A robot's distance sensor turns on a small upright gearmotor. Two props, side by side with their middles 6 mm apart, hold this motor above the deck. Hot glue fixes them to the deck and to the motor.

At the props' middle, the motor's level underside is 10.4 mm above the deck. The deck rises 5.7° towards the rear. The motor's barrel and a boss take up the rear of the underside, which leaves 6.5 mm, front to rear, for the props.

Motor and sensor weigh 13 g together. When the sensor runs against its end stop, the motor twists the props about the vertical with up to 12 N mm. Four props a year, for indoor use.

The weight is nothing; the twist sets the shape. Props 6 mm apart resist 12 N mm with 2 N each, one pushed forwards and the other back. At the deck that bends each prop with 2 × 10.4 = 21 N mm.

So each is a strip of beech set on edge, 2 mm thick and 5.5 mm deep from front to rear. Its stress is then about 2 MPa. The same strip turned flat would see nearly three times as much. The 5.5 mm also fits the 6.5 mm that the barrel and boss leave free.

The piece is sawn to 10.4 mm at its middle. Its foot is cut at 5.7° to sit on the sloping deck, and its top is square, so the motor stands plumb.

The model, in FreeCAD:

```python
"""Neck prop, standing on the deck: Z points up and Y to the robot's rear. The sizes of track, axle and gearbox only serve to find the deck's height and slope."""

import math
import FreeCAD as App
import Part
from FreeCAD import Vector

PITCH = 13.7
TREAD_H = 5
PIN_D = 1.6
PIN_LOOSE = 2
LOOSE_AT = PITCH - 0.1
RUN_PITCH = LOOSE_AT + (PIN_LOOSE - PIN_D) / 2  # from hinge pin to hinge pin of the taut track
SEAT_R = 17.85  # from a track wheel's middle to the pins' middles
WRAP = 2 * math.asin(RUN_PITCH / 2 / SEAT_R)  # radians from pin to pin round a wheel
AXLE_Z = SEAT_R * math.sin(1.5 * WRAP) + TREAD_H  # the front axle's height above the floor
WHEELBASE = 83.3
AXLE_D = 6
BOX_H = 22.5
PAGER_T = 8.5
STRIP_T = 4
CROSS_T = 3.5
SEAT_DEPTH = 0.8
DECK_UNDER = AXLE_D / 2 - SEAT_DEPTH
DECK_TOP = DECK_UNDER + STRIP_T + CROSS_T
SLOPE = math.degrees(math.asin((BOX_H - AXLE_D) / 2 / WHEELBASE))  # the deck lies on the front axle and on the taller gearboxes at the rear
LATH_T = 2
NECK_AT = (0, -6.2, 49.3)
PROP_Y = -9.2
PROP_W = 5.5


def over_deck(x, y, level):
    """Height of a deck face above the floor, at a place on the floor."""
    return AXLE_Z + y * math.tan(math.radians(SLOPE)) + level / math.cos(math.radians(SLOPE))


PROP_FOOT = over_deck(0, PROP_Y, DECK_TOP)
PROP_L = NECK_AT[2] - PAGER_T - PROP_FOOT
length = PROP_L
mitre = SLOPE
width = LATH_T
thick = PROP_W
top = 0

foot_rise, top_rise = (thick / 2 * math.tan(math.radians(angle)) for angle in (mitre, top))
points = [
    Vector(-width / 2, -thick / 2, -foot_rise),
    Vector(-width / 2, thick / 2, foot_rise),
    Vector(-width / 2, thick / 2, length + top_rise),
    Vector(-width / 2, -thick / 2, length - top_rise),
]
outline = Part.makePolygon(points + points[:1])

result = Part.Face(outline).extrude(Vector(width, 0, 0))
Part.show(result)
```
